A 13-litre petrol tank of 1.2 mm aluminium sheet stands on a 4 mm plywood floor in a light aircraft, and two of these parts hold it down and keep it from sliding fore and aft. Measured from the middle of the tank's foot, the tank reaches 95 mm forwards, 95 mm aft and 190 mm up, its long edges are rounded to 4.2 mm, and the floor has holes for M5 bolts 113 mm ahead and 113 mm behind; a level sender's flange comes within 40 mm of the part's centre line. The full tank weighs about 12 kg, so a 1 g bounce after a hard landing pulls each part up with 60 N, in a bay with damp and fuel vapour. The tank stands behind the pilot, whose harness is sized for 9 g; in such a crash it pushes each part forwards with 530 N, and must be held. Twenty are needed a year.

The part has to wrap a square tank and resist fuel and damp, so I bend it from 304 stainless strip, 25.4 × 2 mm. At 12.7 mm either side of its centre line it stays well clear of the sender.

It runs up one side, over the top and down the other. The bends have a 5.2 mm inside radius, that of the tank's edges with a 1 mm lining over them, so the strip lies flat instead of bearing on a corner.

Each foot reaches 28 mm out from the tank and has one 5.5 mm hole, 10 mm from its end. The foot is the weak place, not the strip in tension. Half of 60 N acts 12 mm from the edge of the bolt's nut, which makes 0.36 N m. On a 16.9 mm³ section that is about 21 MPa, far below the roughly 205 MPa at which 304 yields.

The crash sets the thickness. At 9 g the tank tips about its front edge, and 530 N at 95 mm up pulls the rear foot with 265 N. That makes 3.2 N m and about 188 MPa, still below the yield. Strip of 0.8 mm, bent to the bare tank, would take the bounce, but the crash would put 3.6 N m and about 1330 MPa on its foot, over six times the yield, and unfold it.

Bare steel could chafe the tank's thin aluminium and, in the damp, corrode it until petrol leaks. So I glue a lining of 1 mm nitrile rubber, as wide as the strip, inside the strap where it touches the tank. To make room for it the strap is bent 192 mm wide and 191 mm high inside, with its holes still 113 mm from the middle.

The front foot would have it worse. The strap can pull it up as hard as the rear one, and the tank would also push the front leg with 530 N, at best 6.2 mm above the middle of the foot's strip. That would add 3.3 N m and 194 MPa, about 380 MPa in all, so even 2 mm strip would bend open there. I therefore ask the floor's designer for a plywood chock 140 mm long, 24 mm wide and 9 mm high, glued to the floor against the tank's front, between the two straps. The tank's whole push of 1060 N then shears the chock's glue at 0.3 MPa, and leaves the front foot at most 188 MPa.

The floor must hold the rear bolts too. They stand 80 mm in from the keels that carry it, so 265 N bends the 55 mm of plywood behind the floor's opening with 21 N m. At 4 mm thick that is about 145 MPa, and plywood breaks at roughly 60 MPa. I ask the same designer for 9 mm plywood instead, which brings it down to 29 MPa.

The model below is the bent strip alone, with room for its lining.

The part in CadQuery (millimetres):

```python
"""Tank strap."""

import cadquery as cq

CLEAR = {3: 3.4, 4: 4.5, 5: 5.5, 6: 6.6, 8: 9, 10: 11}
TANK = (380, 190, 190)
TANK_WALL = 1.21
TANK_BEND = 3
STRAP = (25.4, 2)  # at 9 g its rear foot bends at 188 MPa
LINING = 1  # nitrile rubber, glued inside the strap to keep the steel off the tank
STRAP_FOOT = 28

STRAP_BEND = TANK_BEND + TANK_WALL + LINING

wide, high = TANK[1] / 2 + LINING, TANK[2] + LINING
end = TANK[1] / 2 + STRAP_FOOT
thick = STRAP[1]


def at(y, z):
    """Picks the pair of edges across the strap at this height, on either side."""
    return lambda e: abs(abs(e.Center().y) - y) < 0.01 and abs(e.Center().z - z) < 0.01


part = (
    cq.Workplane("YZ")
    .polyline([
        (-end, 0), (-wide, 0), (-wide, high), (wide, high), (wide, 0), (end, 0),
        (end, thick), (wide + thick, thick), (wide + thick, high + thick),
        (-wide - thick, high + thick), (-wide - thick, thick), (-end, thick),
    ])
    .close()
    .extrude(STRAP[0] / 2, both=True)
)

# insides of the bends, then their outsides
part = part.edges("|X").filter(at(wide + thick, thick)).fillet(STRAP_BEND)
part = part.edges("|X").filter(at(wide, high)).fillet(STRAP_BEND)
part = part.edges("|X").filter(at(wide, 0)).fillet(STRAP_BEND + thick)
part = part.edges("|X").filter(at(wide + thick, high + thick)).fillet(STRAP_BEND + thick)

holes = (
    cq.Workplane("XY", origin=(0, 0, -1))
    .pushPoints([(0, way * (end - 10)) for way in (-1, 1)])
    .circle(CLEAR[5] / 2)
    .extrude(thick + 2)
)

result = part.cut(holes)
```
